We need the outer rotor of a small gerotor pump that oils lathes and gearboxes. The inner rotor drives it, in either direction, at 6/7 of about 1430 r/min. Datums are the shaft axis and the pocket floor.

- **Inner rotor:** six lobes, tips at radius 11.96 mm, roots at 8.96 mm. Its flank lies 4.04 mm inside the path x = 14.5 sin t + 1.5 sin 7t, y = 14.5 cos t + 1.5 cos 7t. Keep 0.03 to 0.10 mm between lobes.
- **Ring around the rotor:** hardened, bore 32 mm, centred 1.5 mm off the shaft.
- **Spring band:** grips the rim from 0.17 to 5.17 mm above the floor, and slips on it.
- **Pocket:** 12.5 ±0.015 mm deep, between iron faces. Total end play must stay within 0.02 to 0.06 mm. Both port kidneys are in the floor, at radii 9 to 13 mm.

The oil is ISO VG 46 at 5 bar; design for 15 bar. We build 6,000 a year.

The 6/7 speed ratio against six inner lobes calls for seven here. Each is an arc of 4 mm radius on a 14.5 mm circle. The inner flank is set in by 4.04 mm, so 0.04 mm remains between the lobes.

The inner tips reach 11.96 + 1.5 = 13.46 mm from this rotor's centre. Roots at 13.7 mm clear them by 0.24 mm. The rim is 31.95 mm across, 0.05 mm under the ring's bore, and plain, so the band can slip round it. That leaves 2.275 mm of wall behind the roots. As a plain hoop at 15 bar it carries 1.5 x 13.7 / 2.275 = 9 MPa.

One section runs right through, so every chamber opens onto the kidneys and the part can be pressed with straight walls. It is sintered steel, sized, then ground on rim and faces. A width of 12.46 ±0.005 mm keeps the end play in its band. I leave it unhardened, because a quench could warp the lobes by more than their 0.04 mm; the price is earlier wear.

CAD program (FreeCAD, mm):

```python
"""Outer rotor, about its own axis, which lies 1.5 mm off the shaft's; z = 0 is its face toward the pocket floor."""

import math
import FreeCAD as App
import Part
from FreeCAD import Vector

POCKET_H = 12.5
LOBES = 7
LOBE_CIRCLE_R = 14.5
LOBE_R = 4
ROOT_R = 13.7
OUTER_D = 32
END_PLAY = 0.04
RIM_PLAY = 0.05
ROTOR_W = POCKET_H - END_PLAY


def polar(radius, angle):
    return Vector(radius * math.cos(angle), radius * math.sin(angle), 0)


def outer_rotor_section(stock=0):
    fillet_r = 0.8
    pitch = 2 * math.pi / LOBES

    # The fillets touch the root circle from inside and the lobes from outside
    centre_r = ROOT_R - fillet_r
    half_angle = math.acos(
        (LOBE_CIRCLE_R**2 + centre_r**2 - (LOBE_R + fillet_r)**2)
        / (2 * LOBE_CIRCLE_R * centre_r)
    )

    edges = []
    for i in range(LOBES):
        angle = math.radians(-90) + i * pitch
        lobe = polar(LOBE_CIRCLE_R, angle)
        root_points, fillet_mids, lobe_points = [], [], []
        for a in (angle - half_angle, angle + half_angle):
            centre = polar(centre_r, a)
            to_root = polar(1, a)
            to_lobe = (lobe - centre).normalize()
            root_points.append(polar(ROOT_R, a))
            fillet_mids.append(centre + (to_root + to_lobe).normalize() * fillet_r)
            lobe_points.append(centre + to_lobe * fillet_r)

        next_root = polar(ROOT_R, angle + pitch - half_angle)
        edges += [
            Part.Arc(root_points[0], fillet_mids[0], lobe_points[0]).toShape(),
            Part.Arc(lobe_points[0], polar(LOBE_CIRCLE_R - LOBE_R, angle), lobe_points[1]).toShape(),
            Part.Arc(lobe_points[1], fillet_mids[1], root_points[1]).toShape(),
            Part.Arc(root_points[1], polar(ROOT_R, angle + pitch / 2), next_root).toShape(),
        ]
    chambers = Part.Face(Part.Wire(edges))

    rim = Part.makeCircle((OUTER_D - RIM_PLAY) / 2 + stock)
    section = Part.Face(Part.Wire([rim])).cut(chambers)
    return section.Faces[0]


rotor = outer_rotor_section().extrude(Vector(0, 0, ROTOR_W))

result = rotor
Part.show(result)
```
